The cutting table of a laser machine is a welded frame that must come off its bed with ordinary tools. Eight small feet under the frame's long side tubes carry it.

Take the bed tube's inner side as zero, positive outward, and its top as height zero. The bed tube has a 20 mm corner radius, so its flat top starts at 20 mm. The table's side tube spans -40 to 10 mm, with its underside at 10 mm height. An M8 tapped hole waits in the bed tube at 27 mm. A striker on the gantry sweeps past from 40 mm outward, at 16 mm height. Cloth bellows, screwed to the bed at their ends, cover all this from 16 mm outward, with their hem at 22 mm height.

With a full sheet on the table, one foot carries up to 1.5 kN. We use 960 a year, in a dusty, hot place under the cut.

The table tube mostly overhangs the bed's edge, so this foot works as a short bracket. It is S235 flat bar, welded under the table tube, 10 mm thick to fill the gap exactly, 60 mm wide and 78 mm long, from -35 to 43 mm.

The load acts at the side tube's middle, 35 mm inside the edge of the bed's flat. That gives 1.5 kN x 35 = 53 N m, and 53 MPa in the 60 x 10 mm section. The screw sits 7 mm beyond that edge and holds the foot down with 7.5 kN, which an M8 can do.

One 9 mm clearance hole takes it. The screw head stays 10 mm off the table tube, so a key reaches it from above once the bellows are unscrewed from the bed and folded back, and the striker passes 6 mm over the foot. Sawn and drilled, the piece needs no other work.

The part in build123d (millimetres):

```python
"""Table lug. x runs outward from its screw, which is 27 from the bed tube's inner side, and z up from the bed tube's top.

The constants for x count from the machine's middle, those for z from the floor.
"""

from build123d import *

CLEARANCE = {3: 3.4, 4: 4.5, 5: 5.5, 6: 6.6, 8: 9, 10: 11}
BED_TOP = 550
TABLE_Z = (560, 680)
LUG_X = (760, 838)
LUG_W = 60
LUG_SCREW_X = 822


def pair(gap):
    return (-gap / 2, gap / 2)


def box(xs, ys, zs, mode=Mode.ADD):
    """A block between two values on each axis."""
    with Locations((sum(xs) / 2, sum(ys) / 2, sum(zs) / 2)):
        Box(*[abs(b - a) for a, b in (xs, ys, zs)], mode=mode)


with BuildPart() as lug:
    box([x - LUG_SCREW_X for x in LUG_X], pair(LUG_W), (0, TABLE_Z[0] - BED_TOP))
    Hole(CLEARANCE[8] / 2)

result = lug.part
```
